The metal shell of an encoder plug must be joined to the cable shield's lead inside a servo motor. Seen from the middle of the socket, with z outward from its seat, the shell touches at 6.7 mm to the left and right; the plug's mouth is 14.8 mm wide, its floor lies at z 1.8 and its rim at z 7.15. Resin fills the space below the floor, down to z -1.4 in the middle, where the lead is soldered on behind. A row of signal contacts, 0.4 mm thick, stands 1.1 mm to one side of this contact's plane. 100,000 motors a year take one each.

Both sides of the shell and the lead are joined by a single flat fork of 0.4 mm phosphor bronze. It needs no bend and no second joint, and is nickel plated after stamping.

The crossbar is 0.8 mm high and ends 0.5 mm under the mouth's floor, so the signal contacts pass it with 0.7 mm of resin between. Two prongs, each 1.1 mm wide, rise from its ends to z 6.5, just inside the rim.

The fork is 15.6 mm wide, 0.8 mm more than the mouth. Each prong is therefore sunk 0.4 mm in the mouth's end wall, which backs it when the shell presses outward, and shows 0.7 mm to the plug. The tips are bevelled on the inside to lead the shell in. A tail 0.6 mm wide runs down the middle to z -3.6 for the lead.

CAD program (CadQuery, mm):

```python
"""Shield contact. Two prongs meet the plug's shell at the ends of the mouth; one tail takes the earth lead."""

import cadquery as cq

SIGNAL_TAIL = 3.6
SIGNAL_BLADE_W = 0.6
SIGNAL_BLADE_T = 0.4
SHIELD_SPAN = 15.6
SHIELD_PRONG_W = 1.1
SHIELD_TIP = 6.5


outer, inner, tail = SHIELD_SPAN / 2, SHIELD_SPAN / 2 - SHIELD_PRONG_W, SIGNAL_BLADE_W / 2
flank = [(tail, -SIGNAL_TAIL), (tail, 0.5), (outer, 0.5), (outer, SHIELD_TIP), (inner + 0.5, SHIELD_TIP), (inner, SHIELD_TIP - 0.8), (inner, 1.3)]
contact = (
    cq.Workplane("XZ")
    .polyline([*flank, *[(-x, z) for x, z in reversed(flank)]])
    .close()
    .extrude(SIGNAL_BLADE_T / 2, both=True)
)

result = contact
```
